The backrest of an exercise bench is carried on a steel tube that stops short of its hinge. A pair of identical side pieces must bridge the gap.

Sizes are from the hinge axis, along the pad and square to it:
- Hinge sleeve: 24 mm outside diameter, 67 mm long, joined to both pieces.
- Carrier tube: 40 mm wide, 30 mm high, with 4 mm corner radii. It starts 140 mm along, its centre line 10 mm below the axis.
- The pad's underside is 10 mm above the axis, from 63 mm along. Its trim hangs 2 mm lower.
- The bench's beam has its flat top 19 mm below the axis. With the backrest down, the pad's line rises 3° from the beam.

A 160 kg user puts up to 1,150 N on the hinge, up or down, shared by the pair. Indoor use. We need 4,000 a year.

Two flat plates, one on each side of the carrier, do this without bending or machining. They are 6 mm S235, laser cut, welded and powder-coated.

Each ear carries 575 N. Bending is greatest where the carrier begins, 140 mm from the axis, and there the plate is 23.6 mm deep: 575 × 140 / 557 mm³ = 145 MPa of 235. So the depth is kept as large as the tube's side allows.

Round the hinge the outline is a 17 mm radius, which passes 2 mm above the beam at every angle. The top edge then falls to 5 mm above the axis before the pad begins. Along the carrier the ear laps 55 mm. Its lower edge stays on the flat of the tube's side, and its top edge runs less than 2 mm past the flat, so both can be welded.

The 24.2 mm hole only locates the sleeve for welding. The sleeve carries the bearing surface, so a laser-cut hole is good enough.

The part in CadQuery (millimetres):

```python
"""Hinge ear. Reaches from the backrest's carrier to the hinge."""

import math

import cadquery as cq

CORNER = 4
MEDIUM = 5
THICK = 6
LIGHT = (40, 30)
HINGE_R = 17
BACK_AT = 68
BACK_UP = 10
CARRIER_AT = 140
CARRIER_Z = BACK_UP - MEDIUM - LIGHT[1] / 2
SLEEVE_D = 24

top, bottom, end = CARRIER_Z + LIGHT[1] / 2 - CORNER, CARRIER_Z - LIGHT[1] / 2 + CORNER, CARRIER_AT + 55


def on_hinge(angle):
    a = math.radians(angle)
    return (HINGE_R * math.cos(a), HINGE_R * math.sin(a))


result = (
    cq.Workplane("XY")
    .moveTo(*on_hinge(75))
    .threePointArc(on_hinge(75 + 195 / 2), (0, -HINGE_R))
    .lineTo(CARRIER_AT - 20, bottom)
    .lineTo(end, bottom)
    .lineTo(end, top)
    .lineTo(BACK_AT - 10, top + 4)
    .close()
    .extrude(THICK)
    .edges("|Z")
    .filter(lambda e: e.Center().x > HINGE_R)
    .fillet(4)
    .faces(">Z")
    .workplane(origin=(0, 0, 0))
    .hole(SLEEVE_D + 0.2)
)
```
